Design the fixed centre of a drone's outer-rotor motor. It holds the stator and both shaft bearings. Heights are in mm from the mount's flat top.

- Mount: deck 3 thick, 16 mm centre hole, four M3 clearance holes on a 25 mm circle.
- Stator: 17 mm bore, from 8 to 16 high. The wires under its coils come down to 5.7, outside 30 mm diameter.
- Two bearings, 5 x 13 x 4: the lower one's underside at -1.5, the upper one's top at 17. The shaft between them is 5 mm.
- The rotor turns outside 50 mm diameter, from 6.5 up.
- Torque 0.8 N m; the shaft lifts the lower bearing with 36 N.
- Outdoors, -15 to 50 °C. Every gram counts.
- 800 a year.

Bearings and stator must share one axis, so the base is turned from 6061 and its windows are milled afterwards.

A 15.9 mm spigot centres it in the mount. Both bearing seats are bored 12.99 mm for a light press. Between them the bore narrows to 11.5 mm, and the lower shoulder takes the 36 N of lift. The tube outside is 16.96 mm, which leaves a 2 mm wall round the upper bearing and a thin glue gap under the stator. The glue sees only 800 / (8.48 × 426 mm²) = 0.22 MPa.

The screw pad is 5 mm high. An M3 × 8 screw through the 3 mm deck fills its thread and ends flush, 0.7 mm under the wires. Round the pad is a 2 mm flange of 46 mm diameter.

Four windows take out metal that carries nothing. The 7.5 mm spokes between them run through the screws, with 2.25 mm beside each thread.

The model, in CadQuery:

```python
"""Motor base."""

import math
import cadquery as cq

EDGE_BREAK = 0.3
STATOR_BORE = 17
STATOR_FROM = 8
BASE_FLANGE_D, BASE_FLANGE_T, BASE_PAD_D, BASE_PAD_T, BASE_STEP_D, BASE_TOP = 46, 2, 31, 5, 19, 17
BASE_WINDOW_FROM, BASE_WINDOW_TO, BASE_SPOKE_W, BASE_WINDOW_R = 10.5, 21, 7.5, 2.2  # a spoke runs through each of its four screws
MOTOR_SCREW_R, SPIGOT_D, SPIGOT_H = 12.5, 16, 1.5
BEARING_D = 13
BEARING_W = 4
BEARING_SHOULDER_D = 11.5


def polar(r, angle):
    return r * math.cos(math.radians(angle)), r * math.sin(math.radians(angle))


def turned(points):
    """A solid of revolution about z from (diameter, z) points."""
    return cq.Workplane("XZ").polyline([(d / 2, z) for d, z in points]).close().revolve(360, (0, 0), (0, 1))


MOTOR_SCREWS = [polar(MOTOR_SCREW_R, a) for a in (45, 135, 225, 315)]


def motor_window(count, inner, outer, spoke, corner, height):
    """About +x, between two of so many spokes."""
    half = 180 / count
    a_inner, a_outer = (half - math.degrees(math.asin(spoke / 2 / r)) for r in (inner, outer))
    return (
        cq.Workplane("XY")
        .moveTo(*polar(inner, -a_inner))
        .lineTo(*polar(outer, -a_outer))
        .threePointArc((outer, 0), polar(outer, a_outer))
        .lineTo(*polar(inner, a_inner))
        .threePointArc((inner, 0), polar(inner, -a_inner))
        .close()
        .extrude(height)
        .edges("|Z")
        .fillet(corner)
    )


seat, bore, lower, upper = STATOR_BORE - 0.04, BEARING_D - 0.01, BEARING_W - SPIGOT_H, BASE_TOP - BEARING_W  # the bearings' seats are M7
spigot, rim = SPIGOT_D - 0.1, BASE_FLANGE_D - 2 * EDGE_BREAK
part = turned([(BEARING_D + 0.6, -SPIGOT_H), (spigot - 0.6, -SPIGOT_H), (spigot, 0.3 - SPIGOT_H), (spigot, 0),
               (rim, 0), (BASE_FLANGE_D, EDGE_BREAK), (BASE_FLANGE_D, BASE_FLANGE_T - EDGE_BREAK), (rim, BASE_FLANGE_T), (BASE_PAD_D, BASE_FLANGE_T),
               (BASE_PAD_D, BASE_PAD_T - EDGE_BREAK), (BASE_PAD_D - 2 * EDGE_BREAK, BASE_PAD_T), (BASE_STEP_D, BASE_PAD_T),
               (BASE_STEP_D, STATOR_FROM), (seat, STATOR_FROM), (seat, BASE_TOP - 0.4), (seat - 0.8, BASE_TOP), (BEARING_D + 0.6, BASE_TOP), (bore, BASE_TOP - 0.3),
               (bore, upper), (BEARING_SHOULDER_D, upper), (BEARING_SHOULDER_D, lower), (bore, lower), (bore, 0.3 - SPIGOT_H)])
part = part.cut(cq.Workplane("XY").pushPoints(MOTOR_SCREWS).circle(1.5).extrude(BASE_PAD_T))

window = motor_window(len(MOTOR_SCREWS), BASE_WINDOW_FROM, BASE_WINDOW_TO, BASE_SPOKE_W, BASE_WINDOW_R, BASE_PAD_T)
for i in range(len(MOTOR_SCREWS)):
    part = part.cut(window.rotate((0, 0, 0), (0, 0, 1), i * 360 / len(MOTOR_SCREWS)))

result = part
```
